A dry vane pump, 400 a year, needs the body that forms its oil-free chamber, damps and filters the blast, and lets a fan at the drive end draw air past the cylinder. From the shaft axis and outer end face, a 90 mm rotor with carbon vanes runs in a 100 mm bore, 0.05 mm clear at 35° from the top toward the blast side; bearing covers (six M6, two 6 mm dowels on 126 mm) sit at 0 and 132 mm; the fan housing's 229 mm bore and the cooler's ports, 168 mm to the blast side, 28.8 mm up and 48.9 mm down, meet it at 129 mm; the filter box feeds inlets 70 mm to the suction side, 19 mm up and 47 mm down. It holds 0.6 bar at about 100 °C, a 44 x 105 mm blast filter, a G 1/2 port and a G 3/4 valve.

One body has to be a true cylinder, two air rooms and a set of cooling ducts. I chose sand-cast grey iron: carbon runs dry on iron, so the honed bore needs no liner, and sand cores form the hollows without steel dies. The bore lies 4.95 mm off the shaft axis, which leaves the 0.05 mm gap.

The ducts run between 62 and 87 mm radius, crossed by 6 mm ribs, with at least 7 mm of iron between them and the bore. None runs where the inlets and the outlet cross the wall.

A box on the blast side holds the damping room and the filter's room, with a 6 mm wall between. The roof is 12 mm thick over the filter's room, to give the port and valve threads length. Both rooms open at the outer end, so the filter comes out there. The casting is stress-relieved before machining, so that the bore stays round.

CAD program (CadQuery, mm):

```python
"""Pump housing."""

from math import copysign, cos, radians, sin, sqrt, tan
import cadquery as cq

DRAFT = 1
SLOPE = tan(radians(DRAFT))
FIBRE = 0.5  # hard gaskets of the screwed joints
G12, G34, PIPE_PITCH = 20.96, 26.44, 1.814  # ISO 228 G 1/2 and G 3/4
THREADS = {3: (0.5, 2.5), 6: (1, 5), 8: (1.25, 6.8), 10: (1.5, 8.5), 16: (1.5, 14.5), G12: (PIPE_PITCH, 19), G34: (PIPE_PITCH, 24.5)}  # pitch, tap drill
CLEAR = {6: 6.6, 8: 9, 10: 12}
BORE, ROTOR_D, LENGTH = 100, 90, 132
CROWN_GAP, CROWN_ANGLE = 0.05, 35
OFFSET = (BORE - ROTOR_D) / 2 - CROWN_GAP
JACKET_R, COLLAR_R, FLANGE_R, SPIGOT_R, SPIGOT_PLAY = 93.5, 100, 118.5, 114.5, 0.1
FLANGE_X, SEAM_X, SPIGOT_X, PAD_X, PAD_Y = -120, -129, -135, -115, -70
FACE_D, FIXTURE_ANGLES = 176, (-78, -102, 180, 150)  # the drive face, and holes that bolt the casting to its fixture
CHEST_Y, CHEST_TOP, CHEST_BOTTOM = 186, 60, -80  # the pressure box, cast on the far side
RAIL_W = 24
RAIL_X = -30
FOOT_Z = -120
FRONT_FOOT_X = -45
FRONT_FOOT_Y = (-45, 150)
DUCT_R, DUCTS, RIB, RIB_STEP, BOSS_R = (62, 87), ((-30, 90), (120, 200)), 6, 30, 7  # cooling ducts
INLET, INLET_Z, REFILL_Z, REFILL_D, REFILL_DEPTH = (56, 20), 19, -47, 16, 46  # main and second inlet, each in line with its filter
OUTLET, OUTLET_Z = (56, 24), -16
LEAD_W, LEAD_DEPTH, LEAD_ANGLE = 20, 4, 20  # recesses in the bore carry inlet and outlet this near to the crown
ROOM_X, HOT_ROOM_Y, CLEAN_ROOM_Y, WALL, ROOF = -100, (84, 121), (127, 180), 6, 12
MOUTH_Z, MOUTH_R = -23, 101.5  # both rooms open under the blast cover, below this height and outside this radius
POCKET, POCKET_Y, CROSS_X, CROSS_PLUG = (18, 22), 108, -114.5, 16  # a plugged cross hole leads from the damping room's pocket to the cooler
VALVE_X = -85
PORT_X = -34
BLAST_Y = 141
SPOT_Z, SEALING_RING = 59, (27.3, 31.9, 2)  # DIN 7603 ring under each valve
RING_SEAT = 32.25, SPOT_Z - SEALING_RING[2]  # centres that ring
TOP_PORTS = (VALVE_X, G34, [(38, SPOT_Z - 0.5), RING_SEAT]), (PORT_X, G12, [(27, SPOT_Z)])  # place, thread, spot faces and their heights
PLATE_L = 80
PLATE_T = 0.5
RATING_PLATE = (-33, 37, 2)
MAKER_PLATE = (-72, 26, 1)
RIVET_D = 2
RIVET_EDGE = 3.5
COVER_SCREW_R = 63
DOWEL_D = 6
DOWEL_ANGLES = (30, 210)
TIE_R = 106
TIE_ANGLES = (-115, -65, 65, 115)
COIL_R = 129
COIL_ANGLES = (62, 126)
TAIL_L = 18
TAIL_R = 30
HOT_Z, COOL_Z = ((COIL_R + TAIL_R) * cos(radians(a)) - s * (TAIL_R + TAIL_L * sin(radians(a))) for a, s in zip(COIL_ANGLES, (1, -1)))
MANIFOLD_Y = (150, 180)
GALLERY_D = 14
GALLERY_Y = 168
RING_SCREW_R = 87.5
BOX_X = -57
BLAST_FILTER = (44, 24, 105)
BLAST_FILTER_Y = 155
FILTER_SQUEEZE = 1
BLAST_SEAT, PASSAGE_X = FIBRE + FILTER_SQUEEZE - BLAST_FILTER[2], -124
HOLDER_SEAT = 22
HOLDER_TAIL = 7


def around(r, angle):
    return r * sin(radians(angle)), r * cos(radians(angle))


BORE_AT = around(-OFFSET, CROWN_ANGLE)
COVER_SCREWS = [around(COVER_SCREW_R, a) for a in range(0, 360, 60)]
DOWELS = {way: [around(COVER_SCREW_R, -way * a) for a in DOWEL_ANGLES] for way in (1, -1)}
RING_SCREWS = [around(RING_SCREW_R, a) for a in range(45, 360, 90)]
FIXTURE_HOLES = [around(TIE_R, a) for a in FIXTURE_ANGLES]
TIES = [around(TIE_R, a) for a in TIE_ANGLES]
GALLERIES = [(GALLERY_Y, HOT_Z), (GALLERY_Y, COOL_Z)]
MANIFOLD_SCREWS = [(sum(MANIFOLD_Y) / 2, z) for z in (0, -20)]
BLAST_SCREWS = [(130, -13), (178, -13), (178, -72), (124, -72), (76, -72)]
BOX_SCREWS = [(BOX_X + x, z) for x in (-38, 38) for z in (14, -50)]
FRONT_FEET = [(FRONT_FOOT_X, y) for y in FRONT_FOOT_Y]
CROSS_HOLE = CROSS_X, CHEST_Y - CROSS_X * SLOPE + 0.2, HOT_Z


def holes(plane, origin, places, d, depth):
    """Cutters for holes along the plane's normal, or against it where the depth is negative."""
    return cq.Workplane(plane, origin=origin).pushPoints(places).circle(d / 2).extrude(depth)


def tapped(plane, origin, places, d, depth):
    """Threaded holes, drilled three pitches deeper."""
    pitch, drill = THREADS[d]
    deeper = depth + copysign(3 * pitch, depth)
    return holes(plane, origin, places, d, depth).union(holes(plane, origin, places, drill, deeper))


def plate_seat(x, width, _):
    """A plate's inner radius, and its place on top of the drafted jacket."""
    r = JACKET_R - x * SLOPE
    return r + width / 2 * SLOPE, cq.Location((x, 0, r)) * cq.Location((0, 0, 0), (0, 1, 0), DRAFT)


def rivet_seats(x, width, count):
    r = plate_seat(x, width, count)[0]
    angle = (PLATE_L / 2 - RIVET_EDGE) / radians(r + PLATE_T / 2)
    return [
        cq.Location((u * (width / 2 - RIVET_EDGE), 0, -r))
        * cq.Location((0, 0, 0), (1, 0, 0), v * angle)
        * cq.Location((0, 0, r + PLATE_T))
        for u in range(1 - count, count, 2)
        for v in (-1, 1)
    ]


RIVETS = [cq.Plane(plate_seat(*plate)[1] * seat) for plate in (RATING_PLATE, MAKER_PLATE) for seat in rivet_seats(*plate)]


def housing_outline():
    """Jacket and pressure box at the outer end."""
    corner, blend = 6, 12
    reach = JACKET_R + blend
    k = JACKET_R / reach
    top_z, bottom_z = CHEST_TOP + blend, CHEST_BOTTOM - blend  # centres of the blends between jacket and box
    top_y, bottom_y = sqrt(reach**2 - top_z**2), sqrt(reach**2 - bottom_z**2)
    return (
        cq.Workplane("YZ")
        .moveTo(top_y * k, top_z * k)
        .threePointArc((-JACKET_R, 0), (bottom_y * k, bottom_z * k))
        .tangentArcPoint((bottom_y, CHEST_BOTTOM), relative=False)
        .lineTo(CHEST_Y - corner, CHEST_BOTTOM)
        .tangentArcPoint((CHEST_Y, CHEST_BOTTOM + corner), relative=False)
        .lineTo(CHEST_Y, CHEST_TOP - corner)
        .tangentArcPoint((CHEST_Y - corner, CHEST_TOP), relative=False)
        .lineTo(top_y, CHEST_TOP)
        .tangentArcPoint((top_y * k, top_z * k), relative=False)
        .close()
    )


def housing_body():
    body = housing_outline().extrude(SPIGOT_X, taper=-DRAFT)

    # foot rails, blended into jacket and pressure box
    front, back = RAIL_W / 2, RAIL_W / 2 + (RAIL_X - SPIGOT_X) * SLOPE
    for y in FRONT_FOOT_Y:
        body = body.union(
            cq.Workplane("XY", origin=(0, y, FOOT_Z))
            .polyline([(RAIL_X, -front), (RAIL_X, front), (SPIGOT_X, back), (SPIGOT_X, -back)])
            .close()
            .extrude(58)
        )
    body = body.edges(cq.selectors.BoxSelector((-90, -70, -100), (-75, 170, -70))).fillet(6)

    # drafted flat under the pad
    flat = [(x, PAD_Y - 3 + x * SLOPE) for x in (10, SPIGOT_X - 10)]
    body = body.cut(
        cq.Workplane("XY")
        .polyline(flat + [(SPIGOT_X - 10, -2 * JACKET_R), (10, -2 * JACKET_R)])
        .close()
        .extrude(2 * JACKET_R, both=True)
    )

    flange = (
        cq.Workplane("XZ")
        .polyline([(SPIGOT_X, 0), (SPIGOT_X, FLANGE_R + 0.2), (FLANGE_X, FLANGE_R - 0.2), (FLANGE_X, COLLAR_R),
                   (FLANGE_X + 3, COLLAR_R - 1), (FLANGE_X + 3, 0)])
        .close()
        .revolve(360, (0, 0, 0), (1, 0, 0))
        .edges(cq.selectors.RadiusNthSelector(0)).fillet(1.5)
        .edges(cq.selectors.RadiusNthSelector(-2)).fillet(2)
    )
    return body.union(flange)


def cooling_duct(start, end):
    return (
        cq.Workplane("YZ").circle(DUCT_R[1]).circle(DUCT_R[0]).extrude(SPIGOT_X)
        .cut(cq.Workplane("YZ").polarArray(DUCT_R[1], 0, 360, 360 // RIB_STEP).rect(DUCT_R[1], RIB).extrude(SPIGOT_X))
        .cut(cq.Workplane("YZ").polarArray(COVER_SCREW_R, 0, 360, 360 // RIB_STEP).circle(BOSS_R).extrude(SPIGOT_X))
        .cut(cq.Workplane("YZ").polarArray(RING_SCREW_R, 45, 360, 4).circle(BOSS_R).extrude(SPIGOT_X))
        .intersect(cq.Workplane("YZ").polyline([(0, 0), around(200, end), around(200, start)]).close().extrude(SPIGOT_X))
        .edges("|X").fillet(3)
    )


def cylinder_room():
    """The bore with its inlet, its outlet, and their recesses toward the crown."""
    y, z = around(ROTOR_D / 2, CROWN_ANGLE - LEAD_ANGLE)[0], around(ROTOR_D / 2, CROWN_ANGLE + LEAD_ANGLE)[1]
    bore = cq.Workplane("YZ", origin=(0, *BORE_AT)).circle(BORE / 2).extrude(SPIGOT_X)
    inlet = cq.Workplane("XZ", origin=(BOX_X, 0, INLET_Z)).rect(*INLET).extrude(JACKET_R).edges("|Y").fillet(6)
    outlet = (
        cq.Workplane("XZ", origin=(-LENGTH / 2, 0, OUTLET_Z))
        .rect(*OUTLET)
        .extrude(WALL - HOT_ROOM_Y[1])
        .edges("|Y").fillet(6)
    )
    middle = (-LENGTH / 2, 0, 0)
    inlet_side = (
        cq.Workplane("YZ", origin=middle)
        .center(y - BORE / 2, INLET_Z + BORE / 2)
        .rect(BORE, BORE)
        .extrude(LEAD_W, both=True)
    )
    outlet_side = (
        cq.Workplane("YZ", origin=middle)
        .center(BORE / 2, (OUTLET_Z + z) / 2)
        .rect(BORE, z - OUTLET_Z)
        .extrude(LEAD_W, both=True)
    )
    recesses = (
        cq.Workplane("YZ", origin=middle)
        .center(*BORE_AT)
        .circle(BORE / 2 + LEAD_DEPTH)
        .extrude(LEAD_W / 2, both=True)
        .intersect(inlet_side.union(outlet_side))
    )
    return bore.union(inlet).union(outlet).union(recesses)


def chest_section(x, length, sides, top, r):
    """A room of the pressure box, outside the radius r and clear of the cover's screws."""
    bottom = CHEST_BOTTOM + WALL
    room = cq.Workplane("XY", origin=(x, sides[0], bottom)).box(length, sides[1] - sides[0], top - bottom, centered=False)
    for y, z, radius in [(0, 0, r)] + [(y, z, BOSS_R) for y, z in BLAST_SCREWS]:
        plane = cq.Plane((x, y, z), (0, y - sum(sides) / 2, 0), (1, 0, 0))  # the seam faces away from the room
        room = room.cut(cq.Workplane(plane).circle(radius).extrude(length))
    return room.edges("|X").fillet(4)


def chest_room(sides, top):
    room = chest_section(ROOM_X, -ROOM_X - WALL, sides, top, JACKET_R).faces("<X").edges().fillet(2.5)
    return room.union(chest_section(-WALL, WALL, sides, MOUTH_Z, MOUTH_R))


def damping_room():
    return (
        cq.Workplane("YZ", origin=(ROOM_X, POCKET_Y, HOT_Z - 3))
        .rect(*POCKET)
        .extrude(SEAM_X + WALL - ROOM_X)
        .edges("|X").fillet(5)
        .faces("<X").edges().fillet(2.5)
        .union(chest_room(HOT_ROOM_Y, CHEST_TOP - WALL))
    )


def housing_rooms():
    """The cored hollows: cylinder, damping room, the blast filter's room, and the cooling ducts."""
    return [cylinder_room(), damping_room(), chest_room(CLEAN_ROOM_Y, CHEST_TOP - ROOF), *[cooling_duct(*span) for span in DUCTS]]


housing = housing_body()
for room in housing_rooms():
    housing = housing.cut(room)

outer, seam, spigot, pad = (0, 0, 0), (SEAM_X, 0, 0), (SPIGOT_X, 0, 0), (0, PAD_Y, 0)
blast_seat = (BLAST_SEAT, BLAST_FILTER_Y, COOL_Z)

housing = (
    housing
    .cut(cq.Workplane("XY", origin=(PAD_X, PAD_Y - JACKET_R, 0)).box(LENGTH, JACKET_R, 2 * JACKET_R, centered=(False, False, True)))
    .cut(cq.Workplane("YZ", origin=seam).circle(2 * CHEST_Y).circle(SPIGOT_R - SPIGOT_PLAY / 2).extrude(SPIGOT_X - SEAM_X))
    .cut(holes("YZ", spigot, [(0, 0)], FACE_D, -LENGTH - SPIGOT_X))
    .cut(holes("YZ", spigot, FIXTURE_HOLES, CLEAR[6], FLANGE_X - SPIGOT_X))
    .cut(holes("XZ", pad, [(BOX_X, REFILL_Z)], REFILL_D, -REFILL_DEPTH))
    .cut(tapped("XZ", pad, BOX_SCREWS, 6, -11))
)

for x, way in ((0, 1), (-LENGTH, -1)):
    housing = housing.cut(tapped("YZ", (x, 0, 0), COVER_SCREWS, 6, -way * 12))
    housing = housing.cut(holes("YZ", (x, 0, 0), DOWELS[way], DOWEL_D, -way * 12))

housing = (
    housing
    .cut(tapped("YZ", outer, RING_SCREWS + BLAST_SCREWS, 6, -13))
    .cut(tapped("YZ", spigot, TIES, 8, 18))
    .cut(tapped("YZ", seam, MANIFOLD_SCREWS, 8, 18))
    .cut(holes("YZ", seam, GALLERIES, GALLERY_D, 18))
    .cut(holes("XZ", CROSS_HOLE, [(0, 0)], THREADS[CROSS_PLUG][1], CROSS_HOLE[1] - POCKET_Y))
    .cut(holes("XZ", CROSS_HOLE, [(0, 0)], CROSS_PLUG, 11))
    .cut(holes("YZ", blast_seat, [(0, 0)], BLAST_FILTER[0] + 1, -BLAST_SEAT))
    .cut(holes("YZ", blast_seat, [(0, 0)], HOLDER_SEAT, -(HOLDER_TAIL + 2)))
    .cut(holes("YZ", blast_seat, [(0, 0)], HOLDER_SEAT - 0.25, PASSAGE_X - BLAST_SEAT))
)

for x, thread, spots in TOP_PORTS:
    for d, z in spots:
        housing = housing.cut(holes("XY", (x, BLAST_Y, z), [(0, 0)], d, 7))
    housing = housing.cut(tapped("XY", (x, BLAST_Y, spots[-1][1]), [(0, 0)], thread, -(ROOF + 6)))

housing = housing.cut(tapped("XY", (0, 0, FOOT_Z), FRONT_FEET, 8, 15))
for rivet in RIVETS:
    housing = housing.cut(cq.Workplane(rivet).circle(RIVET_D / 2).extrude(-5))

result = housing
```
